Fixed axle for the front wheel of a rubber track. It also clamps the two cheeks of the fork that carries the wheel. All distances are from the wheel's middle plane, to both sides.

- Bearings: two 6204, bore 20 mm, from 24 to 38 mm. Their inner rings are 28.6 mm outside and must be held apart.
- Spacer collars: 20.1 mm bore, from 38 to 55.5 mm.
- Fork cheeks: 8 mm thick, from 55.5 to 63.5 mm, with 20.2 mm holes.
- Hub bore around the axle between the bearings: 40 mm.
- Room: up to 90 mm from the middle plane.
- Load: 3.5 kN radial at the bearings, from track pull at peak torque together with the vehicle's weight. The axle doesn't turn.
- Outdoors, in wet soil.
- Needed: 20 a year.

One stack has to be clamped from cheek to cheek: collar, inner ring, axle body, inner ring, collar. A body 26 mm across and 48 mm long gives each ring a 3 mm shoulder and stays inside the rotating hub.

The 20 mm journals carry the bending. Half the load acts 28.5 mm from the cheek's middle: 1,750 × 28.5 / 785 = 64 MPa. C45 bears that with a wide margin, so a standard bearing size decides the diameter and not strength.

Each journal ends 2 mm short of the cheek's outer face. The nut then presses on the cheek and not on the journal's end. M16 threads run from there to 84 mm, enough for a washer and a full nut.

The piece is turned and threaded from both ends and is the same at each, so it can't be fitted the wrong way round. Zinc plating protects it from wet soil.

CAD program (CadQuery, mm):

```python
"""Idler axle."""

import cadquery as cq

BEARING = {6202: (15, 35, 11, 21.4), 6204: (20, 47, 14, 28.6), 6205: (25, 52, 15, 33.6)}  # bore, outside, width, inner ring
SEAT = 0.01
LEAD_IN = 0.5
CAGE_GAP = 56
WEB_T = 10
HUB_HALF = CAGE_GAP / 2 + WEB_T
THICK_T = 8
BEAM_HALF = 64  # inside of the beam
SLIDE_PLAY = 0.5
FORK_HALF = BEAM_HALF - SLIDE_PLAY - THICK_T
AXLE_HALF = 84
IDLER_AXLE_D = 26
JOURNAL_SHORT = 2

IDLER_SEAT = HUB_HALF - BEARING[6204][2]
IDLER_JOURNAL_END = FORK_HALF + THICK_T - JOURNAL_SHORT
body = IDLER_AXLE_D
shoulder = IDLER_SEAT
journal = BEARING[6204][0]
journal_end = IDLER_JOURNAL_END
thread = 16

threaded_ends = cq.Workplane("XY").cylinder(2 * AXLE_HALF, thread / 2).faces("|Z").edges().chamfer(1.2)
journals = cq.Workplane("XY").cylinder(2 * journal_end, (journal + SEAT) / 2).faces("|Z").edges().chamfer(LEAD_IN)
pin = cq.Workplane("XY").cylinder(2 * shoulder, body / 2).union(journals).union(threaded_ends)

result = pin
```
